The rudder steers a fixed-wing drone in cruise at 20 m/s. It hangs behind the fin and must continue the fin's shape.

Datum: x forward, y left, z up from the floor.

- The hinge line is upright at x -716, y 0. The fin's flat rear edge is at x -715.4 and about 11 mm thick, 10 near the top.
- The fin leaves room for it from z 95 upwards. Keep below z 400 and ahead of x -820.
- Three hinge pins, 3 mm across, at z 150, 230 and 305, reach into it, to 15 mm behind the hinge line.
- It swings 25 degrees each way.
- A control horn with a foot of 16 x 12 mm is clamped to its left side, 13 mm behind the hinge line at z 126. A 2.2 mm screw draws it against a plate 10 mm square on the right. The two seats must be 6 mm apart.
- The rod pulls with up to 20 N, 20 mm from the hinge line.
- 300 a year.

The air load is small: the full 245 Pa on 0.014 m² is 3.4 N, about 28 mm behind the hinge line, which gives about 0.1 N m. The rod can give 0.4 N m. What matters is low weight behind the hinge and a shape that follows the fin, so I mould it in foam, parted on its middle plane.

It runs from z 97 to 345 and is 51 mm deep at the foot and about 59 mm near the top. The trailing edge is 3.2 mm thick over most of its height, so that the foam fills it.

The nose has a narrow flat and is bevelled by 25 degrees to both sides. At full throw its corner still clears the fin by about 0.8 mm. The hinge holes are 3.1 mm wide and end 16 mm behind the hinge line, which leaves room for glue.

At the horn the section is about 9 mm thick. I sink a flat seat into each side to leave the 6 mm grip, with a 2.6 mm hole for the screw. The horn's seat runs forward out through the bevel. If it ended 2.5 mm behind the hinge line, a lip of foam only 0.8 mm thick and 1.8 mm high would be left between seat and bevel, too thin to fill.

The part in build123d (millimetres):

```python
"""Rudder."""

import functools
import math
from collections import namedtuple
from build123d import *

SIDES = (1, -1)
WING_Z = 127  # underside
TRAIL_T = 3.2  # trailing edges of wing and tail, blunt enough for the foam to fill
AILERON_ROOT, AILERON_TIP, AILERON_Z = (-108, 447), (-67, 857), 133  # the hinge line
SWEEP = math.degrees(math.atan2(AILERON_TIP[0] - AILERON_ROOT[0], AILERON_TIP[1] - AILERON_ROOT[1]))
LID_T = 3
LID_Z = WING_Z + LID_T
TAIL_Z = 58
FIN = [(60, -554, -768, 17, 194), (131, -554, -768, 17, 194), (155, -554, -768, 17), (318, -659, -776, 11)]
FIN_TIP = [(327, -665, -775, 10.5), (335, -672, -773, 9.2), (340, -679, -769, 7.4), (343, -686, -764, 5.2), (345, -695, -756, 3)]
SYMMETRIC = [(0.008, 0.25, 0.96), (0.03, 0.47, 0.8), (0.08, 0.72, 0.5), (0.16, 0.91, 0.2), (0.3, 1, 0), (0.45, 0.96, 0), (0.62, 0.83, 0), (0.8, 0.57, 0)]
ELEVATOR_X = -721
RUDDER_X = -716
RUDDER_Z = 97
HINGE_GAP = 0.6
BEVEL = 25
LAND = 0.75
HINGE_HOLE = 3.1
HINGE_DEPTH = 16
AILERON_HORN_Y, ELEVATOR_HORN_Y, RUDDER_HORN_Z = 571, -29, 126
HORN_BACK, BACKPLATE = 13, 10
HORN_GRIP = 6
HORN_BASE = (16, 12)
SERVO = (28.5, 13, 26)
Linkage = namedtuple("Linkage", "name frame servo_x servo_z hand turn throw")


def mirrored(place):
    """The place on the other side of the aircraft, for a piece that is alike to both its sides."""
    (x, y, z), (a, b, c) = place.position, place.orientation
    return Location((x, -y, z), (-a, b, -c))


def aileron_hinge(y):
    return Pos(AILERON_ROOT[0] + (y - AILERON_ROOT[1]) * math.tan(math.radians(SWEEP)), y, AILERON_Z) * Rot(0, 0, -SWEEP)


def elevator_hinge(y):
    return Pos(ELEVATOR_X, y, TAIL_Z)


def rudder_hinge(z):
    return Pos(RUDDER_X, 0, z) * Rot(90, 0, 0)


LINKAGES = [
    Linkage("left aileron", aileron_hinge(AILERON_HORN_Y), 75, LID_Z + SERVO[1] / 2 - AILERON_Z, 1, 0, 20),
    Linkage("right aileron", mirrored(aileron_hinge(AILERON_HORN_Y)), 75, LID_Z + SERVO[1] / 2 - AILERON_Z, -1, 0, 20),
    Linkage("elevator", elevator_hinge(ELEVATOR_HORN_Y), 56, -20, -1, 180, 20),
    Linkage("rudder", rudder_hinge(RUDDER_HORN_Z), 232, -18, 1, 0, 25),
]
AILERON_LINK, _, ELEVATOR_LINK, RUDDER_LINK = LINKAGES
RUDDER_HINGES = [rudder_hinge(z) for z in (150, 230, 305)]
ON_FLOOR = (Align.CENTER, Align.CENTER, Align.MIN)
HANGING = (Align.CENTER, Align.CENTER, Align.MAX)


def curve(points, start, end):
    """A spline through points at even steps, leaving and arriving in the given directions."""
    points = [Vector(p) for p in points]
    ways = [Vector(start).normalized() * (points[1] - points[0]).length, Vector(end).normalized() * (points[-1] - points[-2]).length]
    return Edge.make_spline(points, ways, parameters=list(range(len(points))), scale=False)


def tail_section(span, lead, trail, thick, strake=0, play=0):
    """A symmetric section in the plane y = span."""
    lead, trail, edge = lead + play, trail - play, min(TRAIL_T, 0.7 * thick) / 2 + play
    sides = [[Vector(lead + strake, span, 0), *(Vector(lead + (trail - lead) * u + strake * k, span, s * max((thick / 2 + play) * h, edge * u)) for u, h, k in SYMMETRIC), Vector(trail, span, s * edge)] for s in SIDES]
    return Wire([*(curve(p, (0, 0, p[1].Z), p[-1] - p[-2]) for p in sides), Edge.make_line(sides[0][-1], sides[1][-1])])


@functools.cache
def whole_fin():
    """The fin with its strake and rudder."""
    main = Solid.make_loft([tail_section(*row) for row in FIN], ruled=True)
    return main.fuse(Solid.make_loft([tail_section(*row) for row in [FIN[-1], *FIN_TIP]])).solid().rotate(Axis.X, 90)


def rounded(points, radius):
    face = Face(Wire.make_polygon(points))
    return face.fillet_2d(radius, face.vertices()) if radius else face


def side_view(points, y=0, radius=0):
    """A face of (x, z) points in the plane at y."""
    return rounded([(x, y, z) for x, z in points], radius)


def across(points, y0, y1, radius=0):
    """A prism of (x, z) points that runs from y0 to y1."""
    return Solid.extrude(side_view(points, y0, radius), (0, y1 - y0, 0))


def block(x, y, z):
    """A box between pairs of coordinates."""
    return Solid.make_box(*(abs(b - a) for a, b in (x, y, z)), Plane((min(x), min(y), min(z))))


def hinge_holes(places, way):
    """Drilled holes for the hinge points: forward into the fixed piece (1) or aft into the control surface (-1)."""
    return [place * Solid.make_cylinder(HINGE_HOLE / 2, HINGE_DEPTH, Plane((0, 0, 0), z_dir=(way, 0, 0))) for place in places]


def behind_hinge(frame):
    """The room of a control surface: all behind its nose, which is bevelled both ways for the throw."""
    back = HINGE_GAP + (20 - LAND) * math.tan(math.radians(BEVEL))
    return frame * across([(-HINGE_GAP, LAND), (-back, 20), (-90, 20), (-90, -20), (-back, -20), (-HINGE_GAP, -LAND)], -400, 400)


def horn_seats(frame):
    """Flat seats for the horn and its backplate, and the screw's hole between them."""
    with BuildPart() as seats:
        with Locations((-HORN_BACK + 1.5, 0, -HORN_GRIP / 2)):
            Box(HORN_BASE[0] + 4, HORN_BASE[1] + 0.6, 6, align=HANGING)  # runs out through the bevel, so that no thin lip is left
        with Locations((-HORN_BACK, 0, HORN_GRIP / 2)):
            Box(BACKPLATE + 0.6, BACKPLATE + 0.6, 6, align=ON_FLOOR)
        with Locations((-HORN_BACK, 0, 0)):
            Cylinder(1.3, HORN_GRIP + 2)
    return frame * seats.part


@functools.cache
def rudder_outside():
    with BuildPart() as rudder:
        add(whole_fin())
        add(behind_hinge(RUDDER_LINK.frame), mode=Mode.INTERSECT)
        add(block((-800, -700), (-20, 20), (RUDDER_Z, 360)), mode=Mode.INTERSECT)
        add(horn_seats(RUDDER_LINK.frame), mode=Mode.SUBTRACT)
    return rudder.part


with BuildPart() as rudder:
    add(rudder_outside())
    add(hinge_holes(RUDDER_HINGES, -1), mode=Mode.SUBTRACT)

result = rudder.part
```
